At the front end of a simulator's roof beams a flat steel cheek plate, 5 mm thick and 235 mm long, covers the beam's side; the beam backs its upper 120 mm, and below that it hangs free to about 190 mm or more. It needs stiffening strips on its outer face, level, with their centre lines 65 and 130 mm below its top edge, and they may stand out 10 mm at most. The plate sees only vibration and knocks from people servicing the roof, and the two cheeks of each machine take eight strips a year.

The load is small, so the simplest strip will do: a flat S355 bar, 225 × 14 mm and 5 mm thick, laid flat on the cheek. Under the strip the metal is 10 mm thick instead of 5, which makes that band eight times as stiff in bending once both are welded together. The lower strip does this just where the plate leaves the beam's support.

It stands out only 5 mm, half of what is allowed, so there is little to catch a sleeve or a hose.

The length stops 5 mm short of the cheek at both ends, which leaves a ledge for the weld to return round. Laser-cutting it from the same thickness as the cheek means no extra sheet to stock. At this size it can be tumbled to take off the sharp edges, and the 3 mm corners help there too.

CAD program (OpenSCAD, mm):

```openscad
// Cheek rib.

$fn = 96;

cheek_rib = 14;
node_t = 5;
roof_cheek = [[0, 0], [235, 0], [235, -190], [100, -225], [0, -215]];

outline = [roof_cheek[1][0] - 10, cheek_rib];
thickness = node_t;
corner = 3;

linear_extrude(thickness)
    offset(r = corner)
        offset(delta = -corner)
            square(outline, center = true);
```
